Two wheel carriers, one on each side of an indoor robot, swing on this fixed shaft. Distances are from its middle.

- Two stands with 16 mm reamed bores hold it, each 16 mm thick with its outer face at 133.7 mm. A set screw in each stand presses on it.
- Outboard of each stand runs a carrier, 26 mm wide over the flanges of its two PTFE-lined bushes, which have a 16 mm bore. Flanges are 24 mm across.
- The carriers swing 4 degrees either way, must not come off, and may have up to 1 mm of end play.
- Each carrier loads the shaft with 211 N at 147 mm and, from its wheel, 200 N at 190 mm; allow three times that for jolts.
- Mop water and detergent reach it.
- Yearly need: 200.

One shaft right through lines up both stands and carries the bending from side to side. Two stubs would each twist their stand with 200 × 64.3 + 211 × 21.3 = 17 N m.

The bushes set the diameter; I grind it to 15.96 mm so that it enters the reamed bores and runs freely in the linings. Bending at the stand's face is 200 × 56.3 + 211 × 13.3 = 14 N m, which gives 35 MPa, or 106 MPa with the jolts. 303 stainless bears that, and is chosen because it resists mop water without a coating that would wear, and because it cuts well.

It is sawn from bright bar to 320.6 mm. Each end then stands at 160.3 mm, and the carrier's outer flange at 159.7, so a washer screwed to the end leaves 0.6 mm of play. The ends are tapped M8, 18 mm deep, for those screws.

Sharp ends would scrape the thin PTFE linings as the carriers are pushed on, with only 0.04 mm of clearance. So each end has a chamfer 1 mm long at 20 degrees to the axis, with its edges smoothed after grinding. It narrows the end to 15.2 mm, which enters a bush with 0.8 mm to spare and still seats the washer.

The model, in build123d:

```python
"""Rocker shaft."""

from build123d import *

CASTER_X = 147
ROCKER_X = CASTER_X
ROCKER_T = 24
BUSH_BORE = 16
BUSH_FLANGE_T = 1
ROCKER_PLAY = 0.3
ROCKER_REACH = ROCKER_T / 2 + BUSH_FLANGE_T + ROCKER_PLAY
SHAFT_D = BUSH_BORE - 0.04
SHAFT_L = 2 * (ROCKER_X + ROCKER_REACH)
SHAFT_TAP = 18
LEAD_L, LEAD_ANGLE = 1, 20  # lead-in for the bushes' linings; its edges are smoothed after grinding, which is not drawn
UP = (0, 0, 1)
DOWN = (0, 0, -1)
RIGHT = (1, 0, 0)
LEFT = (-1, 0, 0)
BACK = (0, 1, 0)


def at(x, y, z, way=UP, across=None):
    """The place whose z axis points this way."""
    return Location(Plane((x, y, z), across or (BACK if way in (LEFT, RIGHT) else RIGHT), way))


with BuildPart() as shaft:
    Cylinder(SHAFT_D / 2, SHAFT_L)
    side = shaft.faces().filter_by(GeomType.CYLINDER)[0]
    chamfer(side.edges().filter_by(GeomType.CIRCLE), LEAD_L, angle=LEAD_ANGLE, reference=side)
    with Locations(at(0, 0, SHAFT_L / 2), at(0, 0, -SHAFT_L / 2, DOWN)):
        Hole(4, SHAFT_TAP)

result = shaft.part
```
